Fingers push a valve's steel handle sideways here, usually with less than 40 N and at times with 100 N, on pipework that may be at 80 °C. The handle's arm is a flat zinc-plated strip, 9.6 mm wide and 2.28 mm thick, straight from 19.6 to 63.5 mm from its turning axis, with end corners of 4.2 mm radius and a 3 mm hole through it at 56 mm. Its mid-plane is 25.2 mm above the pipe's axis. The covered handle may reach 75 mm out and 30 mm up, and 10 mm must stay free above a pipe fitting that rises 11 mm from that axis. The cover must not slide off; 200,000 a year.

A soft skin is enough to take the sharpness and chill or heat off the strip. I mould it in red TPE directly over the plated arm, which needs no fitting step and no adhesive.

The wall is 0.6 mm on each face of the strip, so the grip is 10.8 mm wide and 3.5 mm thick. It ends 64.1 mm out, its top is 27.0 mm above the pipe's axis and its underside at 23.5 mm leaves 12.5 mm over the fitting. The long edges are rounded to R0.8 for the fingers.

TPE flows through the 3 mm hole and joins the upper and lower skins, so the grip cannot slide off. It starts at 22.6 mm, on the straight part of the strip. The mould must close on the metal just short of that, and the strip is flat only from 19.6 mm, so it has 3 mm to close on. A grip that started at 19.7 mm would cover more of the arm but leave only 0.1 mm, and the TPE would flash out over the bend.

Such a thin wall depends on the strip lying centred in the mould, which the first mouldings must show.

The part in OpenSCAD (millimetres):

```openscad
// Grip.

$fn = 96;

LEVER_W = 9.6;
LEVER_T = 2.28;
LEVER_Z = 16.6;
LEVER_REACH = 63.5;
TIP_R = 4.2;
CRANK_RISE = 7.5;
PILOT_D = 3;  // the die's pilot hole
PILOT_X = 56;
GRIP_X = 22.6;  // the mould closes on the 3 mm of flat strip before GRIP_X
GRIP_WALL = 0.6;
GRIP_R = 0.8;
ARM_Z = LEVER_Z + LEVER_T / 2 + CRANK_RISE;

TIP_X = LEVER_REACH - TIP_R;  // centres of the tip's corner arcs
TIP_Y = LEVER_W / 2 - TIP_R;
eps = 0.01;

// The lever's straight arm, from just outside the grip's mouth to the tip.
module lever() {
    translate([0, 0, ARM_Z])
        difference() {
            linear_extrude(LEVER_T, center = true)
                hull() {
                    translate([GRIP_X - eps, -LEVER_W / 2])
                        square([TIP_X - GRIP_X + eps, LEVER_W]);
                    for (y = [-TIP_Y, TIP_Y])
                        translate([TIP_X, y])
                            circle(TIP_R);
                }
            translate([PILOT_X, 0, 0])
                cylinder(d = PILOT_D, h = LEVER_T + 2 * eps, center = true);
        }
}

module grip_outside() {
    corner_r = TIP_R + GRIP_WALL;
    y = LEVER_W / 2 + GRIP_WALL - GRIP_R;
    z = LEVER_T / 2 + GRIP_WALL - GRIP_R;

    translate([0, 0, ARM_Z])
        hull() {
            // straight length, square at the mouth
            translate([GRIP_X, 0, 0])
                rotate([90, 0, 90])
                    linear_extrude(TIP_X - GRIP_X)
                        hull()
                            for (sy = [-1, 1], sz = [-1, 1])
                                translate([sy * y, sz * z])
                                    circle(GRIP_R);

            // rounded corners of the tip
            for (sy = [-1, 1])
                translate([TIP_X, sy * TIP_Y, 0])
                    rotate_extrude()
                        hull() {
                            translate([0, -z - GRIP_R])
                                square([corner_r - GRIP_R, 2 * (z + GRIP_R)]);
                            for (sz = [-1, 1])
                                translate([corner_r - GRIP_R, sz * z])
                                    circle(GRIP_R);
                        }
        }
}

difference() {
    grip_outside();
    lever();
}
```
